The removable hood of a table-top pizza oven must look like small brickwork. Heights are from the ledge that it stands on.

- The ledge is flat from radius 155 to 164 mm, with a raised rim outside. At 22 degrees each side of the back, at radius 159.5 mm, are bumps 7.5 mm across that should stop it turning.
- Four openings, 45 degrees off the back and front, each pass a 105 mm blade at 5 mm height with at least 10 mm each side. They are at least 60 mm high, so that diners see the food.
- A heating ring inside reaches 69.7 mm high.
- A reflector, 266 mm across, hangs from the crown to 61 mm below its underside, and its lower edge must stay at least 5 mm above the top of the ring.
- A 100 mm collar sits on the crown. An M5 screw on the axis lifts the hood, 1.9 kg in all.
- Height at most 170 mm.
- 50,000 a year, by a maker with no kiln.

Brick joints, arches and a flat crown in one piece point to a casting. Clay needs a kiln, so I die-cast aluminium A380 with a wall of about 4 mm, then drill and paint it.

The reflector and ring need the crown's underside at 136 mm or higher. I put it at 140 mm, which makes the dome 144 mm high. The crown is flat to about 107 mm across for the collar, with a 5.5 mm hole.

The arches are 136 mm wide at the foot and 76 mm high, leaving nearly 15 mm beside a blade. Their sides lean in by 8 degrees and they open downward, so the core forms them without slides. The rear leg fits between the ledge's bumps with about 2 mm each side.

Above a smooth plinth run eight courses, spaced at 28 bricks to a full ring and broken by the arches. The bed joints are 1.3 mm deep, and their upper sides run out at 1.5 degrees so that the die can lift off. A raised border strengthens the edge of each arch.

The model, in CadQuery:

```python
"""Dome."""

from math import cos, radians, sin, tan
import cadquery as cq

m5_clear = 5.5
courses = [(161, 0), (159, 20), (156, 42), (151, 64), (142.5, 85.5), (130.5, 103), (115, 118), (98, 129), (79, 137), (55, 144)]
dome_r, dome_h, dome_wall, dome_draft = courses[0][0], courses[-1][1], 4, 1.5
bricks, joint_w, bed_depth, perpend_depth = 28, 2, 1.3, 0.8
arch, border = (136, 76, 32), (162, 96, 36)  # width, height, shoulder radius
arch_lean, arch_crown_r, arch_count, arch_turn = 8, 150, 4, 45
border_r, border_z, border_lean, plinth_h = 160.5, 16, 6.5, 19


def polar(r, angle):
    return cq.Vector(r * cos(radians(angle)), r * sin(radians(angle)))


arch_turns = [arch_turn + 360 / arch_count * k for k in range(arch_count)]


def dome_section(lines):
    """Half the section under a stack of spherical courses."""
    points = [cq.Vector(r, z) for r, z in lines]
    section = cq.Sketch()
    for p0, p1 in zip(points, points[1:]):
        centre = cq.Vector(0, (p1.dot(p1) - p0.dot(p0)) / (2 * (p1.y - p0.y)))
        middle = centre + ((p0 + p1) * 0.5 - centre).normalized() * (p0 - centre).Length
        section = section.arc(p0, middle, p1)
    top, foot = cq.Vector(0, points[-1].y), cq.Vector(0, 0)
    return section.segment(points[-1], top).segment(top, foot).segment(foot, points[0]).assemble()


def archways(width, height, shoulder):
    """The four arch shapes, each drawn out through the dome's wall."""
    plane = cq.Workplane("YZ", origin=(dome_r / 2 + 10, 0, 0))
    top = width / 2 - (height + 10) * tan(radians(arch_lean))
    crown = plane.center(0, height - arch_crown_r).circle(arch_crown_r).extrude(dome_r / 2)
    way = (
        cq.Workplane("YZ", origin=(dome_r / 2 + 10, 0, 0))
        .polyline([(-width / 2, 0), (width / 2, 0), (top, height + 10), (-top, height + 10)])
        .close()
        .extrude(dome_r / 2)
        .intersect(crown)
        .edges("|X")
        .edges(">Z")
        .fillet(shoulder)
    )
    return cq.Workplane().newObject([way.rotate((0, 0, 0), (0, 0, 1), turn).val() for turn in arch_turns])


def dome_borders():
    """The smooth raised band that runs over the arches and along the foot of each leg."""
    centre = cq.Vector(0, border_z)
    start, middle, end = [centre + polar(border_r, border_lean + turn) for turn in (0, 22.5, 45)]
    toe = start.x + start.y * tan(radians(border_lean))
    outline = cq.Workplane().circle(dome_r + 5).extrude(plinth_h).union(archways(*border))
    band = (
        cq.Workplane("XZ")
        .moveTo(toe, 0)
        .lineTo(start.x, start.y)
        .threePointArc((middle.x, middle.y), (end.x, end.y))
        .lineTo(0, end.y)
        .lineTo(0, 0)
        .close()
        .revolve()
        .intersect(outline)
    )
    skin = [e for face in band.faces().vals() if face.geomType() in ("CONE", "SPHERE") for e in face.Edges()]
    rim = [
        e for e in skin
        if sum(e.isSame(other) for other in skin) == 1 and e.Center().z > 1 and e.geomType() != "LINE"
    ]
    return band.newObject(rim).fillet(2)


def dome_outside():
    lines = [cq.Vector(r, z) for r, z in courses]
    section = dome_section(courses)
    for below, line in zip(lines[1:], lines[2:]):  # bed joints: their upper sides run out along the draft
        up = (line - below).normalized()
        out = cq.Vector(up.y, -up.x)
        root = line - out * bed_depth
        shoulder = root + up * (joint_w / 2)
        top = shoulder + polar(15, 90 + dome_draft)
        start = root + (out - up * 0.6) * 3
        section = section.polygon([start, top + out * 3, top, shoulder, root, start], mode="s")
    outside = cq.Workplane("XZ").placeSketch(section).revolve().rotate((0, 0, 0), (0, 0, 1), arch_turn + 3)

    perpends = []
    for k, (below, line) in enumerate(zip(lines[1:], lines[2:])):
        way = cq.Vector(line.x - below.x, 0, line.y - below.y)
        lead = 2 if k == 0 else 0
        perpend = (
            cq.Workplane(cq.Plane(origin=(below.x, 0, below.y), xDir=(0, 1, 0), normal=way.toTuple()))
            .workplane(offset=-lead)
            .polyline([(0, perpend_depth), (-joint_w, -1.2), (joint_w, -1.2)])
            .close()
            .extrude(way.Length + lead + joint_w / 4)
        )
        perpends += [
            perpend.rotate((0, 0, 0), (0, 0, 1), 180 / bricks * (k + 1) + 360 / bricks * i).val()
            for i in range(bricks)
        ]
    return outside.cut(cq.Workplane().newObject(perpends)).union(dome_borders())


def dome_inside():
    section = dome_section([(r * (1 - dome_wall / dome_r), z * (1 - dome_wall / dome_h)) for r, z in courses])
    return cq.Workplane("XZ").placeSketch(section).revolve().union(archways(*arch))


screw_hole = cq.Workplane(origin=(0, 0, dome_h)).circle(m5_clear / 2).extrude(-dome_wall)
dome = dome_outside().cut(dome_inside()).cut(screw_hole)

result = dome
```
